Please design the lid under a robot's hollow base. It keeps fingers and dropped screws away from the wiring; cable loops may rest on it.

It lies in a recess 4 mm deep in the base's underside. Datum: the robot's shoulder axis, x forward. The recess has straight sides at y ±48.3, a round front of radius 48.3 about x = −5, and a back at x = −128.3 with 5 mm corners. Four lobes, 15.6 mm wide, reach out to y ±55.3 at x = −22 and −72. Each has a blind M3 thread at y ±47.5 that takes 5 mm of screw.

The base stands on a flat table, so nothing may come below the recess's rim. Indoors, dry. 4,000 a year.

Nothing loads this lid beyond its own weight and a few cables, so flatness and a low price decide. It is one laser-cut blank of 3 mm DC01 steel, zinc plated, with no bends.

The outline follows the recess with 0.8 mm of play all round, which takes up the spread of a cast edge. That makes it 95 mm wide, 109 over the ears, and 170 long. The ears are 14 mm wide, with their ends rounded about the screws.

In a 4 mm recess a 3 mm plate lies 1 mm above the table. Screw heads must not use up that gap, so the four 3.4 mm holes are countersunk to 6.8 mm. An M3 × 8 then puts 5 mm into the thread.

The model, in CadQuery:

```python
"""Bottom plate."""

import cadquery as cq

CLEARANCE = {3: 3.4, 4: 4.5, 8: 9}

BASE_HALF = 51
BASE_BACK = -131
COLUMN_BACK = 5
BOTTOM_T = 3
BOTTOM_INSET = 3.5
BOTTOM_EARS = [(-22, 47.5), (-72, 47.5)]


def both_sides(spots):
    return [(x, side * y) for x, y in spots for side in (1, -1)]


def column(centre, half, back):
    """Plan of the base: round in front, square behind."""
    return (
        cq.Workplane("XY")
        .moveTo(centre, half)
        .lineTo(back, half)
        .lineTo(back, -half)
        .lineTo(centre, -half)
        .threePointArc((centre + half, 0), (centre, half))
        .close()
    )


half = BASE_HALF - BOTTOM_INSET
ear_y = BOTTOM_EARS[0][1]

ears = (
    cq.Workplane("XY")
    .pushPoints([(x, 0) for x, _ in BOTTOM_EARS])
    .slot2D(2 * ear_y + 14, 14, 90)
    .extrude(BOTTOM_T)
)

result = (
    column(-COLUMN_BACK, half, BASE_BACK + BOTTOM_INSET)
    .extrude(BOTTOM_T)
    .edges("|Z and <X")
    .fillet(5)
    .union(ears)
    .faces("<Z")
    .workplane(origin=(0, 0, 0))
    .pushPoints(both_sides(BOTTOM_EARS))
    .cskHole(CLEARANCE[3], 6.8, 90)
)
```
